A folding sun-lounger back is held up by a swinging strut, which this note covers. Distances run from its pivot axis; widths from the lounger's centre plane.

- Pivots: on the inner faces of the back's two side rails, 274 mm out on each side. On each M6 bolt sits a nylon bush with a 9.1 mm spigot. Its flange takes the first 3.2 mm, and the next 4.6 mm is free for your part.
- Two plastic racks, one each side, hook over a fixed crossbar 120 to 286 mm from the pivot. Their saddles will be moulded to your section. Each needs a nearly straight seat from about 65 to 280 mm, and is held by five 4.8 mm blind rivets at 41.5 mm pitch, the first about 125 mm along.
- Load: 655 N of thrust on each side, acting 30 mm off the strut's axis at the crossbar.
- The user lifts it with one hand, and both racks must move together.
- With the back flat, the pivot is 409 mm above the floor.

Outdoors, 20,000 a year.

One tube bent into a U gives two legs that move together and a cross bar to lift them by. It reaches 336 mm from the pivot, so it stays off the floor when the back is flat.

The thrust acts 30 mm off the leg's axis, 655 N x 30 mm = 20 Nm, and the legs' lean can add 655 N x 38 mm = 25 Nm sideways. In 19 mm tube with a 1.5 mm wall that makes about 120 MPa at most, beside a rivet hole, against 170 for aged 6063-T6.

The tube is bent soft, at a radius of 50 mm, and aged afterwards. Its ends are pressed flat to 3 mm, which fits the 4.6 mm space with play. Each is punched 9.5 mm for the bush, with 6 mm of metal left beyond the hole. The legs lean inward by 9 degrees, but turn parallel 48 mm from the pivot, so that the flats lie square to the bolts.

The rivet holes are drilled after bending, because the last one falls at the start of a bend. A 3 mm hole in the cross bar drains the tube.

The part in CadQuery (millimetres):

```python
"""Prop."""

from math import atan2, cos, pi, radians, sin, tan
import cadquery as cq

WIDTH = 640
TUBE_W = 22
WALL = 1.5
CLEAR_W = WIDTH - 2 * TUBE_W
VENT_D = 3
RAIL_W = 20
GAP = 4  # beside the back and beside the prop: too narrow for a finger
SEAT_X = (CLEAR_W - RAIL_W) / 2  # the seat rails are welded to the side rails
BACK_X = SEAT_X - GAP
PROP_D, PROP_L, PROP_R, SPLAY = 19, 326, 50, 9
KINK_AT = 48  # the legs turn parallel here, so that the flats lie square to the bolts
EYE, FLAT_L, TIP_R = 11, 30, 12
FLAT_X = BACK_X - RAIL_W / 2 - GAP - WALL
BAR_X = FLAT_X - (PROP_L - KINK_AT) * tan(radians(SPLAY))
FLAT_W = pi * (PROP_D - WALL) / 2 + WALL
SHOULDER = FLAT_L - EYE
ROUND_AT = SHOULDER + 1.2 * PROP_D
TOOTH_TOPS = (66, 60, 54, 48, 42)  # each tooth is taller than the next, so that it catches a back that slips off that one
TEETH = len(TOOTH_TOPS)
FIRST_SEAT = 73
RIVET_HOLE = 5.1
RIVET_SET = 4.5
RIVET_PITCH = 41.5
RIVETS = [FIRST_SEAT + RIVET_SET + i * RIVET_PITCH for i in range(TEETH)]
BUSH_HOLE = 9.5


def transition(inset):  # the tube closes toward the flat
    r = max(WALL - inset, 0.05)
    end = FLAT_W / 2 - inset
    straight = end - r
    round_r = PROP_D / 2 - inset
    angle = atan2(straight, r)  # the corners of the slot and of the circle lie on the same rays
    x, y = round_r * cos(angle), round_r * sin(angle)
    mid_x, mid_y = round_r * cos(angle / 2), round_r * sin(angle / 2)
    return (
        cq.Workplane("XZ", origin=(FLAT_X, SHOULDER, 0))
        .moveTo(r, -straight)
        .lineTo(r, 0)
        .lineTo(r, straight)
        .threePointArc((0, end), (-r, straight))
        .lineTo(-r, -straight)
        .threePointArc((0, -end), (r, -straight))
        .close()
        .workplane(offset=SHOULDER - ROUND_AT)
        .moveTo(x, -y)
        .threePointArc((mid_x, -mid_y), (round_r, 0))
        .threePointArc((mid_x, mid_y), (x, y))
        .threePointArc((0, round_r), (-x, y))
        .threePointArc((-round_r, 0), (-x, -y))
        .threePointArc((0, -round_r), (x, -y))
        .close()
        .loft()
    )


flat = (
    cq.Workplane("YZ", origin=(FLAT_X, 0, 0))
    .moveTo(SHOULDER - FLAT_L / 2, 0)
    .rect(FLAT_L, FLAT_W)
    .extrude(WALL, both=True)
    .edges("|X and <Y")
    .fillet(TIP_R)
    .faces(">X")
    .workplane(origin=(FLAT_X, 0, 0))
    .hole(BUSH_HOLE)
)

path = cq.Wire.makePolygon(
    [
        cq.Vector(FLAT_X, ROUND_AT, 0),
        cq.Vector(FLAT_X, KINK_AT, 0),
        cq.Vector(BAR_X, PROP_L, 0),
        cq.Vector(0, PROP_L, 0),
    ]
).fillet(PROP_R)
tube = (
    cq.Workplane("XZ", origin=(FLAT_X, ROUND_AT, 0))
    .circle(PROP_D / 2)
    .circle(PROP_D / 2 - WALL)
    .sweep(path)
)

rivet_holes = (
    cq.Workplane("XY", origin=(FLAT_X, KINK_AT, 0))
    .transformed(rotate=(0, 0, 90 + SPLAY))
    .pushPoints([(u, 0) for u in RIVETS])
    .circle(RIVET_HOLE / 2)
    .extrude(-PROP_D)
)
vent = cq.Workplane("XZ", origin=(0, PROP_L, 0)).circle(VENT_D / 2).extrude(-PROP_D)

prop = (
    flat.union(transition(0))
    .cut(transition(WALL))
    .union(tube)
    .cut(rivet_holes)
    .mirror("YZ", union=True)
    .cut(vent)
)

result = prop
```
